Two casters carry one end of a golf trolley. This member joins them, and rocks about a lengthwise pin at its middle. Measure x from that middle.

- Caster heads: upright aluminium cylinders, 38 mm across, with axes at x ±173. Each has a round pocket of 22.5 mm facing inward, with its floor 15 mm from the head's axis.
- Pin: an aluminium stub of 25 mm diameter, hollowed to sit on a 22 mm round surface at x 0.
- Both joints are permanent and closed to water.
- Worst blow, on one caster with the middle held: 500 N upward, 28 mm ahead of the member's axis, together with 500 N forward, 117 mm below it.
- Wet grass and mud.
- 3,000 a year.

Pockets and pin call for a 22 mm round section, 316 mm long between the pocket floors. What remains to choose is the material and the wall.

The heads and pin are aluminium, so a 6061 tube can be welded to them, and the weldment is aged to T6 afterwards.

Bending is worst beside the pin's stub, 12.5 mm from the middle: 500 N × 1.41 × 160.5 mm = 113 N m, with 72 N m of twist. A 3 mm wall has a section modulus of 753 mm³, which gives about 170 MPa in all. A 2 mm wall would run at about 225 MPa, too little margin for the welds.

The pockets centre the square-sawn ends, so they need no notching. Welding closes both ends, and the hot air must escape. A 3 mm vent at x 130 lets it out. It is in the underside, so that rain does not fall in and water can drain.

The part in FreeCAD (millimetres):

```python
"""Crossbar."""

import FreeCAD as App
import Part
from FreeCAD import Vector

FRAME_TUBE = (22, 3)
WELD_VENT = 3  # lets the hot air out of a tube that is welded shut at both ends
CASTER_X = 173
HEAD_SOCKET = 15
CROSSBAR_VENT_X = 130  # in the underside


def rod(at, way, d, length):
    return Part.makeCylinder(d / 2, length, Vector(*at), Vector(*way))


half = CASTER_X - HEAD_SOCKET
outside, wall = FRAME_TUBE
bar = rod((-half, 0, 0), (1, 0, 0), outside, 2 * half)
bar = bar.cut(rod((-half, 0, 0), (1, 0, 0), outside - 2 * wall, 2 * half))
bar = bar.cut(rod((CROSSBAR_VENT_X, 0, 0), (0, 0, -1), WELD_VENT, outside))

result = bar
Part.show(result)
```
